This part joins the rotating bell of a direct-drive drone motor to its bearings. Heights are measured from the underside of the motor's base. Two ball bearings with 12 mm bores sit at 5 to 11 mm and 21 to 27 mm, with a loose spacer between them. The bell's hub has a 12 mm bore and stands from 27 to 36 mm, directly on the upper inner ring. The propeller lifts the bell with up to 120 N at about 4,000 rpm; the magnets sit in the bell, so driving torque doesn't pass through here. The hub plate that holds the blades is at 50 mm. From below, an M5 screw with a 15 mm washer must draw the whole stack tight. The top is exposed to spray. Four go into each drone, 4,000 a year.

The propeller tries to pull the bell off its bearings, so the bell has to be held from above. I give the shaft a head, 15 mm across and 2 mm high, that bears on top of the hub. The M5 screw in its foot then clamps bell, bearings and spacer against that head in one stack.

It is turned from stainless 303 bar, which resists spray and cuts well. The bearing length is 12 mm, so the inner rings push on by hand. From 27.5 to 36 mm it is 12.04 mm, a press fit that centres the bell.

The foot ends at 5.5 mm, half a millimetre inside the lower bearing, so the washer bears on the ring and not on the shaft. The M5 thread is 11 mm deep. Beside it 93 mm² of steel is left, so 120 N adds only 1.3 MPa. The head's top at 38 mm clears the hub plate by 12 mm.

The part in build123d (millimetres):

```python
"""Motor shaft. Its head takes the rotor's thrust. The screw in its foot clamps both inner rings, their spacer and the bell against the head, and carries no torque"""

import math
from build123d import *

PITCH = {2.5: 0.45, 3: 0.5, 4: 0.7, 5: 0.8, 6: 1, 10: 1}
MOTOR_HIGH = 36
STATOR_Z = (7, 27)
SHAFT_D = 12
BEARING_ZS = (5, 21)
SHAFT_GRIP = 0.04
SHAFT_HEAD = (15, 2)
SHAFT_TAP = (5, 11)
SHAFT_FOOT = BEARING_ZS[0] + 0.5


def outline(plane, points, radius=0):
    """A polygon with rounded corners; a point's third figure is its own radius."""
    with BuildSketch(plane) as sketch:
        with BuildLine():
            Polyline(*[p[:2] for p in points], close=True)
        make_face()
        for p in points:
            if r := p[2] if len(p) > 2 else radius:
                fillet(sketch.vertices().sort_by_distance(p[:2])[0], r)
    face = sketch.sketch.face()
    return face if face.normal_at().dot(plane.z_dir) > 0 else -face


def cone(d, at, way, length, draft=0):
    """A round boss from a point along a way; with draft it narrows as it goes."""
    plane, end = Plane(at, z_dir=way), d / 2 - length * math.tan(math.radians(draft))
    return Solid.make_cone(d / 2, end, length, plane) if draft else Solid.make_cylinder(d / 2, length, plane)


def peg(d, at, way, length, draft=0, mode=Mode.ADD):
    add(cone(d, at, way, length, draft), mode=mode)


def hole(d, at, way, length, draft=0):
    peg(d, at, way, length, draft, Mode.SUBTRACT)


def tapped(d, at, way, depth):
    """A blind tapped hole; the tap drill goes two pitches further."""
    hole(d, at, way, depth)
    hole(round(d - PITCH[d], 2), at, way, depth + 2 * PITCH[d])


def spun(points, mode=Mode.ADD):
    """Revolves (radius, z) points about Z."""
    revolve(outline(Plane.XZ, points), Axis.Z, mode=mode)


UP = (0, 0, 1)

r, foot, top = SHAFT_D / 2, SHAFT_FOOT, STATOR_Z[1]
seat, head, end = r + SHAFT_GRIP / 2, SHAFT_HEAD[0] / 2, MOTOR_HIGH + SHAFT_HEAD[1]
with BuildPart() as part:
    spun([(0, foot), (r - 0.5, foot), (r, foot + 0.5), (r, top), (seat, top + 0.5), (seat, MOTOR_HIGH), (head, MOTOR_HIGH), (head, end), (0, end)])
    tapped(SHAFT_TAP[0], (0, 0, foot), UP, SHAFT_TAP[1])

result = part.part
```
